When a circuit breaker closes, a 10 mm striker pin pushes the knee of its toggle with up to 1.7 kN (2,280 N of spring x 52 / 70 mm of lever), and this single middle link passes the push on to the main shaft's crank. From the knee pin, the crank pin is 51 mm away; both are 8 mm thick, and the parts on either side leave 5.4 mm. Closed, the toggle carries 1.0 kN and leans on a 10 mm stop rod centred 14 mm from the knee pin, 75° from the line to the crank pin, opposite the side that the striker pushes; both must bear on this link's end and not on the 16 mm wide links beside it. We need 3,000 a year, for 10,000 greased operations.

The knee end takes the striker's push and the stop, so it is a round eye of 9 mm radius. It stands 1 mm beyond the neighbouring links and touches the stop exactly: 9 + 5 = 14 mm.

Between its eyes the link narrows to 11 mm. The stop's surface lies only 14 x sin 75° - 5 = 8.5 mm from the link's centre line. A straight link, 18 mm wide, would meet it with its flank, and the toggle would stop short of its closed position. The waist still has 55 mm², so 1.0 kN gives 18 MPa.

The link is 5 mm thick, which leaves 0.2 mm on each side. Striker and stop bear on it along lines only that long. It is therefore laser-cut from 16MnCr5 and case-hardened 0.5 mm deep: the surface resists denting, and the core stays tough under the blow. The 8.05 mm bores are ground after hardening.

The model, in CadQuery:

```python
"""Drive link."""

import cadquery as cq

O = (0, 0)

LINK_T = 5
PIN_D = 8
EYE_R = 9
DRIVE_LINK = 51
LINK_WAIST = 5.5

length = DRIVE_LINK
thick = LINK_T
eye = EYE_R
waist = LINK_WAIST

ends = [O, (length, 0)]

eyes = cq.Workplane("YZ").pushPoints(ends).circle(eye).extrude(thick / 2, both=True)
bar = cq.Workplane("YZ").center(length / 2, 0).rect(length, 2 * waist).extrude(thick / 2, both=True)
holes = cq.Workplane("YZ").pushPoints(ends).circle((PIN_D + 0.05) / 2).extrude(thick, both=True)

result = eyes.union(bar).cut(holes)
```
